Mud must stay out of a rover wheel, yet its four fixing screws sit inside the rim and have to be reached without special tools. Design the cover for the open outer end. The datum is the rim's end face.

- Rim: round mouth, 106.6 in diameter, narrowing to about 106.4 at 11 deep. The end face reaches out to 117.
- Four windows pierce the rim's wall, 90 degrees apart, each 8 wide, from 11 to 15 deep.
- The tyre's side wall stands 3 mm proud of the end face; stay inside that.
- It is pushed on by hand and taken off with a screwdriver blade, many times over.
- Wet soil and brushing stalks, no other load.
- 360 a year.

A snap cover with fingers and undercuts would need a mould with slides. Printed in PA12 powder, 360 a year need no tool, and the nylon bends without cracking.

The disc's web is 1.3 mm thick. A raised ring covers the rim's end out to 117 and stands 1.5 proud, half of what the tyre allows. A 3 mm skirt with 0.25 mm of radial play centres it in the mouth.

Four fingers, 7 wide and 1.4 thick, reach into the windows. Their barbs stand about 0.6 beyond the bore. Bending a finger in by that much over 8.6 mm strains it by 1.5 x 1.4 x 0.6 / 8.6², about 1.7 %. The holding face slopes at 45 degrees, so a firm pull lets go instead of breaking the barb.

A notch 10 wide and 0.8 high under the edge takes the blade.

The part in CadQuery (millimetres):

```python
"""Wheel disc."""

import math
import cadquery as cq

RIM_D = 117
RIM_RING = 105
RIM_MOUTH = 106.6
RIM_WINDOW_DROP = 11
DISC_T, DISC_SKIRT = 1.5, 3
FINGER_W, FINGER_T, FINGER_BARB, PRY_NOTCH = 7, 1.4, 0.6, (10, 0.8)


def polar(radius, angle):
    return radius * math.cos(math.radians(angle)), radius * math.sin(math.radians(angle))


def half_section(points):
    """The (radius, z) outline of a round piece, to revolve about z."""
    return cq.Workplane("XZ").polyline(points).close()


RIM_WINDOWS = [polar(RIM_MOUTH / 2, 45 + 90 * k) for k in range(4)]

mouth, ring, sunk = RIM_MOUTH / 2 - 0.25, RIM_RING / 2, 0.7 - DISC_T
back, barb, catch = mouth - FINGER_T, mouth + 0.15 + FINGER_BARB, 0.1 - RIM_WINDOW_DROP
face = [(0, 0.5), (ring - 0.2, 0.5), (ring, DISC_T), (RIM_D / 2, DISC_T), (RIM_D / 2, 0), (mouth, 0), (mouth, -DISC_SKIRT), (back, -DISC_SKIRT), (back, sunk), (0, sunk)]
finger = [(back, -DISC_SKIRT), (mouth, -DISC_SKIRT), (mouth, catch), (barb, catch - barb + mouth), (mouth - 0.2, catch - 3.4), (back, catch - 3.4)]  # lets go at 45 degrees

disc = half_section(face).revolve(360, (0, 0, 0), (0, 1, 0))

arc = math.degrees(FINGER_W / mouth)
one_finger = half_section(finger).revolve(arc, (0, 0, 0), (0, 1, 0)).val()
fingers = (
    cq.Workplane("XY")
    .polarArray(0, 45 - arc / 2, 360, len(RIM_WINDOWS))
    .eachpoint(lambda loc: one_finger.moved(loc))
)
disc = disc.union(fingers)

notch = (
    cq.Workplane("XY")
    .box(PRY_NOTCH[0], RIM_D, PRY_NOTCH[1], centered=(True, False, False))
    .translate((0, -RIM_MOUTH / 2 - 1 - RIM_D, 0))
)
disc = disc.cut(notch)  # for a blade

result = disc
```
